We need 300,000 female hose ends a year for a pool cleaner's 38 mm suction hose. The owner pushes the joints together by hand and pulls them apart for storage. In between they must hold and not draw air at 0.3 bar of vacuum.

Measure from the mouth. A hose's male end goes in 38 mm, a rigid one at least 21 mm. Each is 38.4 mm across at its root, which ends up at the mouth, and tapers by 1 degree a side toward its tip. Some male ends are serrated, others smooth and rigid.

From the back comes the hose itself, of LDPE with a 1 mm wall. Its plain neck is 14 mm long and starts 40 mm from the mouth, where it is 39.1 mm across outside, widening to 39.4 mm. That joint is permanent.

Sun, chlorinated water, and being dropped on paving.

The grip depends on a bore that is true to a few tenths of a millimetre, so I mould the cuff on steel cores. LDPE is soft enough to stretch over a male end, and it fuses to the hose's neck. Plain LDPE turns brittle in the sun, so the grade is one stabilised against sunlight and chlorine.

The bore has the male end's own 1 degree taper, so it grips along the whole length and not at one ring. It is 0.3 mm tight on the diameter, a stretch of about 0.8 %. I estimate 50 to 130 N to push a joint home, which is still to be tested. The bore is 40 mm deep, so the tip stops short of the step. A lead-in, 0.7 mm a side, starts the male end.

Behind the step a socket 14 mm deep takes the neck. It is 0.4 mm smaller across than the neck, 38.7 mm at the step and 39.0 mm at the back, which presses the melted faces together. In a socket of exactly the neck's size nothing would press them, and the weld might leak. A plug inside the neck backs its thin wall while it is welded. The two cores meet at that step, one from each end.

Outside, the cuff swells from 42.4 mm at the mouth to 46.6 mm over the welded joint. The mould parts at the widest ring.

The model, in CadQuery:

```python
"""Hose cuff. The female end of a 38 mm hose, which grips a male end over its whole length; the hose's neck is welded into its back."""

import math
import cadquery as cq

HOSE_TAPER_R, HOSE_TAPER = 19.2, 1  # 38 mm (1.5 inch) pool hose: every male end has this radius at its root, and this taper
HOSE_ROOT_R = 19.7
HOSE_CUFF_R = 23.3
MALE_LENGTH = 38
CUFF_LENGTH, CUFF_MOUTH_R = 54, 21.2
CUFF_DEPTH, CUFF_GRIP, CUFF_LEAD = MALE_LENGTH + 2, 0.15, 0.7  # a male end pushes home with 50 to 130 N
WELD_SQUEEZE = 0.2  # a side: the socket is smaller than the neck, which presses the melted faces together


def tan(degrees):
    return math.tan(math.radians(degrees))


def hose_taper(past_root):
    """The radius of a male hose end."""
    return HOSE_TAPER_R - past_root * tan(HOSE_TAPER)


def outline(corners):
    """A closed sketch through corners (x, y) or (x, y, radius)."""
    points = [c[:2] for c in corners]
    sketch = cq.Sketch().polygon([*points, points[0]])
    for x, y, radius in (c for c in corners if len(c) == 3):
        sketch = sketch.reset().vertices(cq.selectors.NearestToPointSelector((x, y, 0))).fillet(radius)
    return sketch.reset()


def turned(corners):
    """A solid of revolution about z from corners (r, z) or (r, z, radius)."""
    return cq.Workplane("XZ").placeSketch(outline(corners)).revolve(360, (0, 0, 0), (0, 1, 0))


# Moulded on a core, since a blown cuff's bore has no size of its own
bore = [(hose_taper(z) - CUFF_GRIP, z) for z in (2 * CUFF_LEAD, CUFF_DEPTH)]
back = [(HOSE_ROOT_R - 0.15 - WELD_SQUEEZE, CUFF_DEPTH), (HOSE_ROOT_R - WELD_SQUEEZE, CUFF_LENGTH - 0.6), (HOSE_ROOT_R + 0.6, CUFF_LENGTH)]
outside = [(HOSE_CUFF_R - 0.2, CUFF_LENGTH, 1), (HOSE_CUFF_R, CUFF_DEPTH + 2), (CUFF_MOUTH_R + 0.6, CUFF_DEPTH - 8, 40), (CUFF_MOUTH_R, 0, 0.6)]

result = turned([(bore[0][0] + CUFF_LEAD, 0), *bore, *back, *outside])
```
